- Job: take the rubbing and light knocks when the rounded corner of a slope mower's plastic cover brushes trunks and walls.
- Datum: the corner's vertical axis, at the cover's lower edge.
- The cover's nose has 88 mm radius there and leans in 3°. It runs through 169° into two straight flanks, each free for 127 mm before the next panel starts.
- The wall is 3 mm plastic. A steel floor backs it 1 to 3 mm above the lower edge.
- Three M5 screws hold the band, 17 mm above the edge: one at the middle of the nose, one on each flank 40 mm behind the end of the curve.
- Outdoors all year, in sun and wet.
- 800 a year.

EPDM suits a strip that lives in sun and rain. It is 6 mm thick and 32 mm high, and starts at the lower edge, so that the steel floor backs it where it is hit.

A steel-rule die cuts it flat in one stroke, holes included. Its length at mid thickness is 90 × 2.95 + 2 × 116 = 497 mm. It needs no forming: vulcanised rubber takes no lasting bend from heat, and this strip goes round the nose cold as it is screwed on. Its outer face stretches by 3 / 90 = 3.3%. With 32 × 6³ / 12 = 576 mm⁴ and a modulus of about 5 N/mm², the bend takes 5 × 576 / 90 = 32 N mm. At a flank screw, 40 mm behind the curve, that is a pull of about 1 N.

The strip is drawn upright, with an inner radius of 87 mm, which the leaning wall has at the screws' height. Fitted, it leans with the wall: at the lower edge the radius is 1 mm larger, and the rubber there stretches by a further 1 / 87 = 1.1%.

Each end stops 11 mm short of the next panel. Over the last 60 mm the top edge droops until 6 mm of height is left, so no tall blunt end catches twigs. The holes are 6 mm for M5.

CAD program (CadQuery, mm):

```python
"""Lobe band. Rubber rubbing strip, drawn bent round the nose but upright; its ends droop until 6 mm of height is left.

The corner's vertical axis stands at x = 510, y = 0, and the cover's lower edge lies at z = 387; the nose points to +x, and z is up.
"""

from math import atan2, cos, radians, sin, tan
import cadquery as cq

HOOD_Z = 387
LOBE_AT = 510
LOBE_R = 88
LOBE_START = 380
LOBE_FLANK = 5.5
BAND_T, BAND_H, BAND_DROOP, BAND_END, BAND_SCREW_Z, FLANK_SCREW = 6, 32, 60, 116, 404, 40
BAND_HOLE = 6


def polar(r, angle, about=(0, 0)):
    return about[0] + r * cos(radians(angle)), about[1] + r * sin(radians(angle))


def lobe_plan(r, start):
    """A round nose and two straight flanks that widen toward the next panel."""
    x, y = polar(r, 90 - LOBE_FLANK, (LOBE_AT, 0))
    wide = y + (x - start) * tan(radians(LOBE_FLANK))
    return (
        cq.Workplane("XY", origin=(0, 0, HOOD_Z))
        .moveTo(x, y)
        .threePointArc((LOBE_AT + r, 0), (x, -y))
        .lineTo(start, -wide)
        .lineTo(start, wide)
        .close()
    )


def band_screws(r):
    """The nose screw and the two flank screws of a lobe, r from its middle; z points out."""
    planes = []
    for s in (0, 1, -1):
        angle = s * (90 - LOBE_FLANK)
        x, y = polar(s * FLANK_SCREW, angle + 90, polar(r, angle, (LOBE_AT, 0)))
        planes.append(cq.Plane(origin=(x, y, BAND_SCREW_Z), xDir=(0, 0, 1), normal=(*polar(1, angle), 0)))
    return planes


band = lobe_plan(LOBE_R - 1 + BAND_T, LOBE_START).extrude(BAND_H)
band = band.cut(lobe_plan(LOBE_R - 1, LOBE_START - 10).extrude(BAND_H))

# The droop leaves the top edge tangentially and falls to 6 mm above the lower edge
drop = BAND_H - 6
droop_r = (BAND_DROOP**2 + drop**2) / (2 * drop)
half = atan2(drop, BAND_DROOP)

for side, flank in zip((1, -1), band_screws(LOBE_R)[1:]):
    low, end = HOOD_Z - BAND_SCREW_Z, side * (FLANK_SCREW - BAND_END)
    top = end + side * BAND_DROOP
    middle = (low + BAND_H - droop_r * (1 - cos(half)), top - side * droop_r * sin(half))
    droop = (
        cq.Workplane(flank)
        .moveTo(low + BAND_H, top)
        .threePointArc(middle, (low + 6, end))
        .lineTo(low - 5, end)
        .lineTo(low - 5, end - side * 40)
        .lineTo(40, end - side * 40)
        .lineTo(40, top)
        .close()
        .extrude(15, both=True)
    )
    band = band.cut(droop)

for screw in band_screws(LOBE_R):
    band = band.cut(cq.Workplane(screw).circle(BAND_HOLE / 2).extrude(10, both=True))

result = band
```
